Please design the block that holds the end-stop buffer of a robot's turning axis. It stands on a steel base plate, 19 mm thick, which may be drilled and tapped under it. The buffer is polyurethane, 50 mm across, with an M10 stud 12 mm long. Its axis lies along the tangent, 185 mm from the turning axis and 38 mm above the plate.

A full-speed blow brings an estimated 36 kN along the buffer's axis. A lug on the turning part sweeps past inside 154 mm radius, and there is 120 mm of height above the plate. After a blow the buffer is changed, and the block should come off too. Two per robot, 800 a year.

The blow tries to tip the block over its rear edge: 36 kN × 38 mm = 1,370 N m. I make it from flat bar 31.75 mm thick, with the screws on its middle line, so their lever is 15.9 mm. Together they hold 86 kN, or 43 kN each for two M12. Class 12.9 screws stand about 80 kN, so two are enough, even with another 18 kN each in shear.

The bar is 63.5 mm high and is sawn to 60 mm. That keeps the inner end at least 155 mm from the turning axis, outside the lug's sweep. Two 13.5 mm holes run down through the full height, 28 mm apart, so the screws are undone from above and leave together with the block.

The M10 thread for the buffer enters the broad face 38 mm up and is 15 mm deep. It passes between the two screw holes with about 2 mm of metal on each side. S235 bar needs only sawing, a drilling jig, tumbling and paint.

The model, in build123d:

```python
"""Stop block. z = 0 is the top of the base plate; the buffer's axis lies at x = 0, which is 185 mm from the turning axis."""

import math
from collections import namedtuple
from build123d import *

STOCK = 3
LEAD_IN = 0.5
REAM_SHORT = 0.6  # a reamer stops so far above the drill's cone
PITCH = {3: 0.5, 4: 0.7, 5: 0.8, 6: 1, 8: 1.25, 10: 1.5, 12: 1.75, 16: 2, 20: 2.5}
TAP_DRILL = {3: 2.5, 4: 3.3, 5: 4.2, 6: 5, 8: 6.8, 10: 8.5, 12: 10.2, 16: 14, 20: 17.5}
CLEAR = {3: 3.4, 4: 4.5, 5: 5.5, 6: 6.6, 8: 9, 10: 11, 12: 13.5, 16: 18, 20: 22}
STOP1_UP = 38
STOP_BLOCK_L, STOP_BLOCK_W, STOP_BLOCK_H, STOP_BLOCK_PITCH = 60, 31.75, 63.5, 28
O_RING_LEAD = (3, 20)  # length and angle of the cone that leads it into its bore
X, Y, Z = Vector(1, 0, 0), Vector(0, 1, 0), Vector(0, 0, 1)


def facing(origin, normal, x_dir=None):
    """A plane whose x lies along the piece's x, or along its y if it faces along x."""
    return Plane(origin, x_dir or (Y if abs(normal.X) > 0.01 else X), normal)


def grid(w, h, about=(0, 0)):
    return sorted({(about[0] + i * w / 2, about[1] + j * h / 2) for i in (-1, 1) for j in (-1, 1)})


def outline(corners, on=Plane.XY):
    """A face through corners (x, y) or (x, y, radius)."""
    runs = []
    for before, corner, after in zip([corners[-1], *corners], corners, [*corners[1:], corners[0]]):
        p = Vector(corner[:2])
        if len(corner) == 2:
            runs.append((p,))
            continue
        u, v = (Vector(before[:2]) - p).normalized(), (Vector(after[:2]) - p).normalized()
        half, r = math.acos(u.dot(v)) / 2, corner[2]
        runs.append((p + u * (r / math.tan(half)), p + (u + v).normalized() * (r / math.sin(half) - r), p + v * (r / math.tan(half))))
    edges = []
    for run, following in zip(runs, [*runs[1:], runs[0]]):
        edges += [Edge.make_three_point_arc(*run)] if len(run) == 3 else []
        edges += [Edge.make_line(run[-1], following[0])] if (run[-1] - following[0]).length > 1e-6 else []
    return face_of(edges, on)


def face_of(edges, on=Plane.XY):
    face = Face(Wire(edges))
    return on * (face if face.normal_at().Z > 0 else -face)


def rectangle(w, h, r=0, on=Plane.XY, at=(0, 0)):
    return outline([(at[0] + i * w / 2, at[1] + j * h / 2, r)[:3 if r else 2] for i, j in ((-1, -1), (1, -1), (1, 1), (-1, 1))], on)


CENTRE = ((0, 0),)
Faced = namedtuple("Faced", "on d inner height spots", defaults=(0, STOCK + 1, CENTRE))  # a round or ring-shaped face
Flat = namedtuple("Flat", "on w h r height spots", defaults=(8, STOCK + 1, CENTRE))  # an oblong face, pocket or keyway
Bore = namedtuple("Bore", "on d depth cored fit lead_in spots", defaults=(0, True, True, CENTRE))  # cored: the hole that is there before
Tapped = namedtuple("Tapped", "on spots d depth through fine", defaults=(0, 0))  # through: how far the core drill runs if it breaks out; fine: a fine pitch
Drilled = namedtuple("Drilled", "on spots d depth reamed", defaults=(False,))
Mouth = namedtuple("Mouth", "on d spots", defaults=(CENTRE,))  # the lead-in of a bore for an O-ring


def core_depth(hole):
    return hole.through or hole.depth + 2 * PITCH[hole.d]


def core_d(hole):
    return hole.d - hole.fine if hole.fine else TAP_DRILL[hole.d]


def pilot_d(hole):
    return hole.d - (0.2 if hole.d < 13 else 0.5) * hole.reamed


def cutter(f):
    """The room that one feature takes, round the origin."""
    if isinstance(f, Flat):
        return Solid.extrude(rectangle(f.w, f.h, f.r), Z * f.height)
    r, point = f.d / 2, math.tan(math.radians(20))
    if isinstance(f, Faced):
        half = [(f.inner / 2, 0), (r, 0), (r, f.height), (f.inner / 2, f.height)]
    elif isinstance(f, Bore):
        half = [(0, 0), (0, -f.depth), (r, -f.depth), *([(r, -LEAD_IN), (r + LEAD_IN, 0)] if f.fit and f.lead_in else [(r, 0)])]
    elif isinstance(f, Mouth):
        deep, slope = O_RING_LEAD
        half = [(0, 0), (0, -deep), (r, -deep), (r + deep * math.tan(math.radians(slope)), 0)]
    elif isinstance(f, Tapped):
        core, deep = core_d(f) / 2, core_depth(f)
        half = [(0, 0), *([(0, -deep - core * point), (core, -deep), (core, -f.depth)] if deep > f.depth else [(0, -deep)]), (r, -f.depth), (r, 0)]
    elif isinstance(f, Drilled) and f.reamed:
        pilot, deep = pilot_d(f) / 2, f.depth + REAM_SHORT
        half = [(0, 0), (0, -deep - pilot * point), (pilot, -deep), (pilot, -f.depth), (r, -f.depth), (r, 0)]
    elif isinstance(f, Drilled):
        half = [(0, 0), (0, -f.depth - r * point), (r, -f.depth), (r, 0)]
    else:
        half = [(0, f.above), (0, -f.depth), (r, -f.depth), (r, f.above)]
    return Solid.revolve(outline(half, Plane.XZ), 360, Axis.Z)


def machine(features):
    if features:
        add([f.on.location * Pos(*spot) * cutter(f) for f in features for spot in f.spots], mode=Mode.SUBTRACT)


STOP_BLOCK_SCREWS, STOP_BLOCK_FACE = grid(STOP_BLOCK_PITCH, 0), facing((0, STOP_BLOCK_W / 2, STOP1_UP), Y)
STOP_BLOCK_CUTS = [Drilled(Plane.XY.offset(STOP_BLOCK_H), STOP_BLOCK_SCREWS, CLEAR[12], STOP_BLOCK_H + 1), Tapped(STOP_BLOCK_FACE, CENTRE, 10, 15)]

with BuildPart() as block:
    extrude(rectangle(STOP_BLOCK_L, STOP_BLOCK_W), STOP_BLOCK_H)
    machine(STOP_BLOCK_CUTS)

result = block.part
```
